In a powered prosthetic elbow, this ring holds the motor's stator and joins the reduction gear to the drum's end cap. Lengths are from the gear's face.

- Gear, at 0: 60 mm outside, a 48 mm spigot 1 mm long, eight M3 screws on a 54 mm circle.
- End cap, at 14.5 mm: 60 mm outside, a 48 mm spigot 1.5 mm long, four M3 screws on the same circle, turned 22.5° from the gear's.
- Stator: stack 47.96 mm across, from 2.7 to 10.7 mm, with windings 45 mm across and 2 mm long at both ends. It must sit exactly there.
- Motor leads leave at the cap's end, 15° from a gear screw and 37.5° clockwise from a cap screw, seen from the cap, through a 6 × 3.8 mm grommet centred on the joint.
- Torque through the ring: up to 72 N m. The motor is rated 35 W.
- Needed: 120 a year, for use in damp at -5 to 45 °C.

Both spigots and the stator ask for the same 48 mm bore, so the part is a plain tube, 60 by 48 mm and 14.5 mm long, turned from aluminium 6061. Aluminium also leads the motor's heat outward.

A rib 1 mm wide and 46 mm in bore stops the stack at 2.7 mm. The stack has 0.04 mm of play in the bore and is bonded there, so that it neither turns nor slides back. The 45 mm winding passes through it with 0.5 mm to spare all round.

The 6 mm wall leaves 1.5 mm on each side of an M3 thread. The threads are 8.5 mm deep from the gear's side and 6.5 mm from the cap's. With their drill points they would meet end to end, but the 22.5° offset puts them 10.5 mm apart. At 72 N m the four cap screws see 670 N each, 133 MPa in shear.

A notch 6 mm wide and 1.9 mm deep takes half of the grommet. The ring is anodised black, with its seats masked.

CAD program (build123d, mm):

```python
"""Motor drum. z runs along its axis from the gear to the end cap; the gear's face, the brief's 0, is at z = 3."""

import math
from dataclasses import dataclass
from build123d import *

PITCH = {1.6: 0.35, 2: 0.4, 2.5: 0.45, 3: 0.5, 4: 0.7, 5: 0.8}
EDGE = 0.3
UP, DOWN = (0, 0, 1), (0, 0, -1)


@dataclass(frozen=True)
class Holes:
    """Like holes. kind: drill, flat (flat bottom), tap, ream or bore; seat: (diameter, depth) of a counterbore; sink: diameter of a countersink."""
    name: str
    kind: str
    d: float
    points: tuple
    way: tuple
    depth: float
    through: bool = False
    seat: tuple = None
    sink: float = None
    pitch: float = 0

    @property
    def lead(self):
        return self.pitch or PITCH[self.d]

    @property
    def mouth(self):
        """Diameter of the countersink; fitted holes have a lead-in unless sink is 0."""
        return self.sink if self.sink is not None else (self.d + 2 * EDGE) * (self.kind in ("ream", "bore"))

    @property
    def drilled(self):
        """Depth of a blind hole's full pilot diameter."""
        return self.depth + {"tap": 2 * self.lead if self.kind == "tap" else 0, "ream": 0.6}.get(self.kind, 0)


def polar(r, angle, centre=(0, 0)):
    return centre[0] + r * math.cos(math.radians(angle)), centre[1] + r * math.sin(math.radians(angle))


def ring(r, count, first=0):
    return tuple(polar(r, first + 360 * k / count) for k in range(count))


def level(points, z):
    return tuple((x, y, z) for x, y in points)


def corners(profile):
    """A turned profile of (diameter, z) or (diameter, z, chamfer), as points (radius, z)."""
    points, out = [Vector(p[0] / 2, p[1]) for p in profile], []
    for k, p in enumerate(profile):
        steps = [(points[j % len(points)] - points[k]).normalized() * p[2] for j in (k - 1, k + 1)] if len(p) > 2 else [Vector()]
        out += [((points[k] + step).X, (points[k] + step).Y) for step in steps]
    return out


def half_section(profile):
    """The sketch that is revolved about z."""
    return Plane.XZ * Face(Wire.make_polygon(corners(profile)))


def hole_tool(holes):
    """What one of the holes takes away, entering at the origin along +z."""
    d, depth, mouth, above = holes.d, holes.depth, holes.mouth, -0.5
    if holes.seat:
        profile = [(holes.seat[0], above), (holes.seat[0], holes.seat[1]), (d, holes.seat[1])]
    else:
        profile = [(mouth, above), (mouth, 0), (d, (mouth - d) / 2)] if mouth else [(d, above)]
    if holes.through or holes.kind in ("flat", "bore"):
        profile += [(d, depth + 0.5 * holes.through), (0, depth + 0.5 * holes.through)]
    elif holes.kind == "drill":
        profile += [(d, depth), (0, depth + 0.18 * d)]
    else:
        core = d - (holes.lead if holes.kind == "tap" else 0.2)
        profile += [(d, depth), (core, depth), (core, holes.drilled), (0, holes.drilled + 0.18 * core)]
    return Solid.revolve(half_section([(0, above), *profile]), 360, Axis.Z)


def cut_holes(*groups):
    """Drills the part that is being built."""
    for holes in groups:
        tool = hole_tool(holes)
        add([tool.moved(Plane(point, z_dir=holes.way).location) for point in holes.points], mode=Mode.SUBTRACT)


def prism(sketch, start, end, plane=Plane.XY):
    """A sketch laid on a plane and drawn from start to end along its normal."""
    return Solid.extrude(plane.offset(start) * sketch.face(), plane.z_dir * (end - start))


DRUM_D = 60
DRUM_BORE = 48
BOLT_R = 27
SPLINE_B = 3
STATOR_A = 3.7
WINDING = (45, 2)
MOTOR_END = 17.5
LEAD_ANGLE, LEAD_WAY, LEAD_ROOT = -15, (6, 3.8), 20.5           # the motor's leads leave its winding's end through a channel, half in the drum and half in the cap
GEAR_BOLTS = ring(BOLT_R, 8)
CAP_BOLTS = ring(BOLT_R, 4, 22.5)
STACK_A = STATOR_A + WINDING[1]
MOTOR_DRUM = [(DRUM_BORE, SPLINE_B, EDGE), (DRUM_D, SPLINE_B, EDGE), (DRUM_D, MOTOR_END, EDGE), (DRUM_BORE, MOTOR_END, 0.5), (DRUM_BORE, STACK_A), (46, STACK_A),
              (46, STACK_A - 1), (DRUM_BORE, STACK_A - 1)]
MOTOR_DRUM_HOLES = (Holes("gear screws", "tap", 3, level(GEAR_BOLTS, SPLINE_B), UP, 8.5),
                    Holes("end cap screws", "tap", 3, level(CAP_BOLTS, MOTOR_END), DOWN, 6.5))


def radial_room(angle, width, start):
    """A channel from a radius out past the drum, as a cutter leaves it."""
    with BuildSketch() as sketch:
        with Locations(Rot(0, 0, angle) * Pos((start + DRUM_D / 2 + width) / 2, 0)):
            SlotOverall(DRUM_D / 2 + width - start, width)
    return sketch.sketch


with BuildPart() as drum:
    revolve(half_section(MOTOR_DRUM), Axis.Z)
    add(prism(radial_room(LEAD_ANGLE, LEAD_WAY[0], LEAD_ROOT), MOTOR_END - LEAD_WAY[1] / 2, MOTOR_END), mode=Mode.SUBTRACT)
    cut_holes(*MOTOR_DRUM_HOLES)

result = drum.part
```
